- Job: main body of an enclosed belt slide; it carries the rail and hides the workings. 500 a year, dusty hall.
- Datum: foot and centreline. Outside 80 wide, 75 high.
- Travel: a 48 mm long saddle moves 414 mm between 24 mm long buffers at both ends.
- Rail: 20 wide, seat 24 up, nine M5 at 60 pitch.
- Moving inside: guide block 44 wide to 54 up; saddle 63 wide to 69.5 up, with a 32 wide neck out through the top.
- Returning belt: 25 wide, 11 to 14.3 up.
- End plates: M5 at ±30.5, 17 and 47 up; 4 mm dowels at ±22, 17 up.
- Bed: M6 in rows 50 apart.
- Sides: M3 nuts at 12.75 and 62.25 up, entered from one side; sensor leads at 47.5.
- Top: 3 x 2 magnetic strips at ±20.3 hold a steel cover strip, 44 wide, over the opening.
- Grease nipple 32 mm from mid-length, 37.5 up.
- Load: 12 kg payload; 4.4 kN end shock.

The length follows from the travel: 414 + 48 + 2 x 24 = 510 mm. So many lengthwise features at constant section call for an extrusion, in 6063-T6, anodised.

The belt's return channel, 30 mm wide, is the only closed hollow. The screw ports open through 2.4 mm slits, and everything else opens outward or into the main cavity. The 8 mm deck above the channel takes the rail's M5 threads. Its seat and a 2.5 mm shoulder are milled, because the rail copies their straightness.

The top opening is 34 mm, 1 mm clear of the neck on each side. End ports are tapped M5, 14 deep, so that the end plates' screws have long threads against the 4.4 kN shock. T-slots in the foot let M6 nuts sit at any pitch. The side slots hold M3 nuts behind 1.8 mm lips, and four 7 mm holes let the nuts in. A tapped M6 hole reaches the grease nipple.

The part in CadQuery (millimetres):

```python
"""Profile."""

import cadquery as cq

WIDTH = 80
HEIGHT = 75
CROWN = 46  # level width of the top, under the strip
SHOULDER_DROP = 2.5
SHOULDER_R = 3
FOOT_R = 2
COVER_T = 5
DRIVE_L = 80
JOINT_T = 10
PROFILE_L = 510
PROFILE_START = COVER_T + DRIVE_L + JOINT_T
MIDDLE = PROFILE_START + PROFILE_L / 2
AXIS_Z = HEIGHT / 2
BOLT_SQUARE = 49.5  # servo flange, four holes on a 70 mm circle
LOW_Z = AXIS_Z - BOLT_SQUARE / 2
HIGH_Z = AXIS_Z + BOLT_SQUARE / 2
DUCT_Z = 47.5  # the middle groove carries the sensor leads
GROOVE_W = 3.3
SLOT_LIP = 1.8  # T-slot for ISO 4032 M3 nuts
SLOT_ROOM = (3.4, 5.8)  # deep, high
SLOT_BEVEL = 0.9  # of the corners behind the nut
LOAD_HOLE = (7, 4.6)  # lets a nut into its slot: diameter, depth
OPENING = 34  # under the strip
LIP_Z = 71
WALL_Y = (33, 36.5)  # inner faces behind the slots and the grease hole, and below them
BOSS_Y = 26.5  # screw port boss
BOSS_H = 9
DECK_Z = 21
RAIL_Z = 24
RAIL_PAD = 28
RAIL_LEDGE = 2.5  # shoulder that the rail lies against
CHANNEL_Z = (5, 16)  # floor and roof of the returning belt's way
CHANNEL = [(10, CHANNEL_Z[0]), (15, 11), (15, CHANNEL_Z[1])]  # half outline, clear of a belt that runs against either flange
PORT_D = 4.2  # extruded screw ports, tapped M5
PORT_SLIT = 2.4
PORT_Y = 30.5
PORT_Z = (17, 47)
PORT_THREAD = 14
FOOT_SLOT_Y = 25  # T-slots of series 8, for M6 nuts that roll or drop in from below
FOOT_SLOT = [(4.1, 0), (4.1, 4), (4.6, 4.5), (10, 4.5), (10, 8.4), (6.2, 12.2)]  # half outline: mouth 8.2, lip 4.5, chamber 20, 12.2 deep, with room for a 13.8 nut to swing
MAGNET = (3, 2)
MAGNET_Y = 20.3
MAGNET_PLAY = 0.1  # for the glue
DIE_R = 0.4  # corners of the extrusion dies
BED_R = 0.2  # their corners where a slot nut or a magnet beds
DOWEL_TIGHT = 3.98  # reamed for a press fit
DOWEL_DEPTH = 8
DOWELS = [(side * 22, PORT_Z[0]) for side in (-1, 1)]
PORTS = [(side * PORT_Y, z) for side in (-1, 1) for z in PORT_Z]
RAIL_W = 20
RAIL_PITCH = 60
RAIL_SCREWS = 9
RAIL_HOLES = [(k - (RAIL_SCREWS - 1) / 2) * RAIL_PITCH for k in range(RAIL_SCREWS)]
GUIDE_L = (50.5, 77.5)  # steel block, and over the end caps
NIPPLE_X = sum(GUIDE_L) / 4
GREASE_D = 6  # tapped hole that the nipple faces at mid-stroke, shut by a screw
GREASE_Z = AXIS_Z  # in full wall, below the middle groove
BRACKET_SCREW_X = 21
SENSOR_OFFSET = 12
LIMIT = 208  # beams of the limit sensors, from the middle
HOME = 49.5  # beam of the home sensor, from the lower limit
SENSORS = [(MIDDLE - LIMIT, 1), (MIDDLE - LIMIT + HOME, 1), (MIDDLE + LIMIT, -1)]  # beam, end of the bracket
BRACKETS = [x - end * SENSOR_OFFSET for x, end in SENSORS]
JUNCTION_X = 108
JUNCTION_SCREW_X = 9
BRACKET_LOAD_X = BRACKETS[0] + 20  # where a bracket's nuts enter the slot; the first two brackets cover the holes
JUNCTION_LOAD_X = JUNCTION_X + JUNCTION_SCREW_X
LOAD_HOLES = [(x + side * half, z) for x, half, z in ((BRACKET_LOAD_X, BRACKET_SCREW_X, HIGH_Z), (JUNCTION_LOAD_X, JUNCTION_SCREW_X, LOW_Z)) for side in (-1, 1)]


def outline(half, between=()):
    """The closed outline that a half outline and its mirror image make."""
    points = [*half, *between, *[(-y, z) for y, z in half[::-1]]]
    return points + points[:1]


def sharp_corners(sketch):
    """Selects the vertices at which two edges meet at an angle."""
    tips = [(edge.positionAt(end), edge.tangentAt(end)) for edge in sketch.reset().edges().vals() for end in (0, 1)]

    def is_sharp(vertex):
        ways = [way for point, way in tips if (point - vertex.Center()).Length < 1e-5]
        return abs(ways[0].dot(ways[1])) < 0.95

    return sketch.reset().vertices().filter(is_sharp)


def body_outline():
    """The outside that profile, blocks, joint plates and covers share, as (y, z)."""
    half = [(WIDTH / 2, 0), (WIDTH / 2, HEIGHT - SHOULDER_DROP), (CROWN / 2, HEIGHT)]
    return (
        cq.Sketch()
        .polygon(outline(half))
        .vertices()
        .filter(lambda v: abs(v.Y - HEIGHT + SHOULDER_DROP) < 0.01)
        .fillet(SHOULDER_R)
        .reset()
        .vertices("<Y")
        .fillet(FOOT_R)
        .reset()
    )


def profile_section():
    """The section as (y, z)."""
    boss = PORT_Z[1]
    side = [(OPENING / 2, HEIGHT + 1), (OPENING / 2, LIP_Z), (WALL_Y[0], LIP_Z), (WALL_Y[0], boss + BOSS_H / 2), (BOSS_Y, boss + BOSS_H / 2),
            (BOSS_Y, boss - BOSS_H / 2), (WALL_Y[0], boss - BOSS_H / 2), (WALL_Y[0], GREASE_Z - GREASE_D), (WALL_Y[1], GREASE_Z - GREASE_D), (WALL_Y[1], DECK_Z), (RAIL_PAD / 2, DECK_Z)]
    seat = [(RAIL_PAD / 2, RAIL_Z + RAIL_LEDGE), (RAIL_W / 2, RAIL_Z + RAIL_LEDGE), (RAIL_W / 2, RAIL_Z), (-RAIL_PAD / 2, RAIL_Z)]
    deep, high = SLOT_ROOM
    slot = [(GROOVE_W / 2, -1), (GROOVE_W / 2, SLOT_LIP), (high / 2, SLOT_LIP),
            (high / 2, SLOT_LIP + deep - SLOT_BEVEL), (high / 2 - SLOT_BEVEL, SLOT_LIP + deep)]
    slot_places = [cq.Location((way * WIDTH / 2, z, 0), (0, 0, 1), way * 90) for way in (-1, 1) for z in (LOW_Z, DUCT_Z, HIGH_Z)]
    section = (
        body_outline()
        .polygon(outline(side, seat), mode="s")
        .polygon(outline(CHANNEL), mode="s")
        .push([(-FOOT_SLOT_Y, 0), (FOOT_SLOT_Y, 0)])
        .polygon(outline(FOOT_SLOT), mode="s")
        .reset()
        .push(slot_places)
        .polygon(outline(slot), mode="s")
        .reset()
        .push([(-MAGNET_Y, HEIGHT), (MAGNET_Y, HEIGHT)])
        .rect(MAGNET[0] + 2 * MAGNET_PLAY, 2 * MAGNET[1], mode="s")
        .reset()
        .push([(-PORT_Y, DECK_Z), (PORT_Y, DECK_Z)])
        .rect(PORT_SLIT, 2 * (DECK_Z - PORT_Z[0]), mode="s")
        .reset()
        .push([(-BOSS_Y, boss), (BOSS_Y, boss)])
        .rect(2 * (PORT_Y - BOSS_Y), PORT_SLIT, mode="s")
        .reset()
        .push(PORTS)
        .circle(PORT_D / 2, mode="s")
        .reset()
        .clean()
    )
    on_seat = lambda v: abs(v.Y - RAIL_Z - RAIL_LEDGE / 2) < RAIL_LEDGE and v.X < RAIL_PAD / 2 - 1
    in_magnet_groove = lambda v: abs(v.Y - HEIGHT + MAGNET[1]) < 0.01
    behind_lip = lambda v: abs(abs(v.X) - WIDTH / 2 + SLOT_LIP) < 0.01
    section = sharp_corners(section).filter(lambda v: in_magnet_groove(v) or behind_lip(v)).fillet(BED_R)
    section = sharp_corners(section).filter(lambda v: not on_seat(v)).fillet(DIE_R)
    return section.reset()


profile = (
    cq.Workplane("YZ", origin=(-PROFILE_L / 2, 0, 0))
    .placeSketch(profile_section())
    .extrude(PROFILE_L)
    .copyWorkplane(cq.Workplane("XY", origin=(0, 0, RAIL_Z)))
    .pushPoints([(x, 0) for x in RAIL_HOLES])
    .hole(5, RAIL_Z - CHANNEL_Z[1] + (CHANNEL_Z[1] - CHANNEL_Z[0]))
    if False
    else cq.Workplane("YZ", origin=(-PROFILE_L / 2, 0, 0))
    .placeSketch(profile_section())
    .extrude(PROFILE_L)
    .copyWorkplane(cq.Workplane("XY", origin=(0, 0, RAIL_Z)))
    .pushPoints([(x, 0) for x in RAIL_HOLES])
    .hole(5, RAIL_Z - CHANNEL_Z[1])
)
profile = (
    profile.copyWorkplane(cq.Workplane("ZX", origin=(0, WIDTH / 2, 0)))
    .pushPoints([(GREASE_Z, NIPPLE_X)])
    .hole(GREASE_D, WIDTH / 2 - WALL_Y[0])
    .copyWorkplane(cq.Workplane("XZ", origin=(0, -WIDTH / 2, 0)))
    .pushPoints([(x - MIDDLE, z) for x, z in LOAD_HOLES])
    .hole(*LOAD_HOLE)
)
for end in (-1, 1):
    face = cq.Workplane(cq.Plane(origin=(end * PROFILE_L / 2, 0, 0), xDir=(0, end, 0), normal=(end, 0, 0)))
    profile = (
        profile.copyWorkplane(face)
        .pushPoints(PORTS)
        .hole(5, PORT_THREAD)
        .copyWorkplane(face)
        .pushPoints(DOWELS)
        .hole(DOWEL_TIGHT, DOWEL_DEPTH)
    )

result = profile
```
